The deck of a pallet wrapping robot carries the mast and the electrical units. Positions are (x, y) in mm: x rearward from a line 25 ahead of the drive axle, y from the centre plane.

- It meets the bulkhead at x −163.7, and lies on side members (outer faces y ±281.4) and the rear plate (x 195 to 200).
- The mast's foot ends at x 295, and its welded posts reach y ±131.5. Mast, carriage and film weigh 121 kg, centred near x 265. Film pulls 150 N, 1.9 m above the deck.
- M5 screws: (−60, −185±30), (−125, −175±30), (60, −180±30), (−95±52, 195±55), (−88, 35±69), (−85±67, −92), (148±47, −184), (148±47, 180), (75, 211). The last holds the protective earth of the mains inlet, on a 10 mm serrated washer.
- M3 screws: (−88±54, 35±44), (−90, −250±9.5).
- Grommets for 40 mm holes: (0, ±215).
- Yearly need: 600.

The mast decides the thickness. Behind the rear plate the deck is a cantilever. The weight gives 1190 N × 65 mm = 77 N m there, and the film 150 N × 1.9 m = 285 N m. On a section 563 mm wide and 7.94 mm thick that makes about 60 MPa, even without counting the stiffness of the mast's posts. So I take 7.94 mm S235, laser cut.

The plate is as wide as the side members' outer faces as far as x 200. From there it tapers to y ±137 at x 295. It thus supports the mast to its rear edge and leaves 5.5 mm outside the posts for their welds.

All units are screwed from above into tapped holes, so nobody has to hold nuts under the deck. The holes are 4.2 mm for M5 and 2.5 mm for M3, as 5 and 3 mm would leave the taps nothing to cut. The laser only marks their centres and they are drilled, because holes so much narrower than the plate is thick come out rough. Two of the M5 threads, (195, −184) and (195, 180), span x 192.5 to 197.5 and so open on to the edge of the rear plate, which begins at x 195. There a weld could fill them, and a tap or a long screw would strike steel. So they are tapped before the deck is welded, and the weld to the rear plate stops 20 mm short of them on either side. Their screws may reach no more than 7.9 mm into the deck; M5 × 10 through the units' 3 mm feet reach 7 mm. The two 40 mm holes let cables through the deck. The deck is powder coated with the chassis, with its threads masked. A circle of 15 mm round the earth screw at (75, 211) is masked too, as the earth needs bare steel under its washer. The model below has the holes as drilled; the threads, the stops in the weld and the masking go on the drawing as notes.

The model, in CadQuery:

```python
"""Deck."""

import cadquery as cq

T6 = 6.35
T8 = 7.94
BULKHEAD_X = -170
REAR_X = 200
MEMBER_Y = 275  # inner face of the side members
DECK_HOLES, DECK_HOLE_D = [(0, -215), (0, 215)], 40  # cable ways
MAST_REAR = 295
MAST_HALF = 122
POWER_BOARD_AT = (-88, 35)
POWER_BOARD_HOLES = [(x, y) for x in (-54, 54) for y in (-44, 44)]
BOX_SCREW_Y = 69
CHARGER_AT, CHARGER_SCREWS = (-95, 195), [(x, y) for x in (-52, 52) for y in (-55, 55)]
CONTACTOR_AT, FUSE_AT, FUSE_BLOCK_AT, PLUG_AT, UNIT_PITCH = (-60, -185), (-125, -175), (60, -180), (-90, -250), 60
TRACTION_AT, TRACTION_SIZE, LIFT_UNIT_AT, LIFT_UNIT_SIZE, SAFETY_AT, SAFETY_SIZE = (-85, -92), (120, 80, 40), (148, -184), (80, 64, 34), (148, 180), (80, 46, 70)
EARTH_AT = (75, 211)
DRILL_M5, DRILL_M3 = 4.2, 2.5  # tapped before welding; the weld to the rear plate stops 20 short of the two holes at x 195
SIDES = (-1, 1)


def unit_screws(at):
    return [(at[0], at[1] + s * UNIT_PITCH / 2) for s in SIDES]


def shifted(points, by):
    return [(x + by[0], y + by[1]) for x, y in points]


def end_screws(size, at=(0, 0)):
    return shifted([(s * (size[0] / 2 + 7), 0) for s in SIDES], at)


BOX_SCREWS = shifted([(0, s * BOX_SCREW_Y) for s in SIDES], POWER_BOARD_AT)
UNIT_SCREWS = [*unit_screws(CONTACTOR_AT), *unit_screws(FUSE_AT), *unit_screws(FUSE_BLOCK_AT), *shifted(CHARGER_SCREWS, CHARGER_AT), *BOX_SCREWS,
               *end_screws(TRACTION_SIZE, TRACTION_AT), *end_screws(LIFT_UNIT_SIZE, LIFT_UNIT_AT), *end_screws(SAFETY_SIZE, SAFETY_AT)]
PLUG_SCREWS = shifted([(0, s * 9.5) for s in SIDES], PLUG_AT)

half = MEMBER_Y + T6
deck = (
    cq.Workplane("XY")
    .polyline([(BULKHEAD_X + T6, -half), (REAR_X, -half), (MAST_REAR, -MAST_HALF - 15), (MAST_REAR, MAST_HALF + 15), (REAR_X, half), (BULKHEAD_X + T6, half)])
    .close()
    .extrude(T8)
    .faces(">Z")
    .workplane(origin=(0, 0, 0))
    .tag("top")
    .pushPoints(DECK_HOLES)
    .hole(DECK_HOLE_D)
    .workplaneFromTagged("top")
    .pushPoints([*UNIT_SCREWS, EARTH_AT])
    .hole(DRILL_M5)
    .workplaneFromTagged("top")
    .pushPoints([*shifted(POWER_BOARD_HOLES, POWER_BOARD_AT), *PLUG_SCREWS])
    .hole(DRILL_M3)
)

result = deck
```
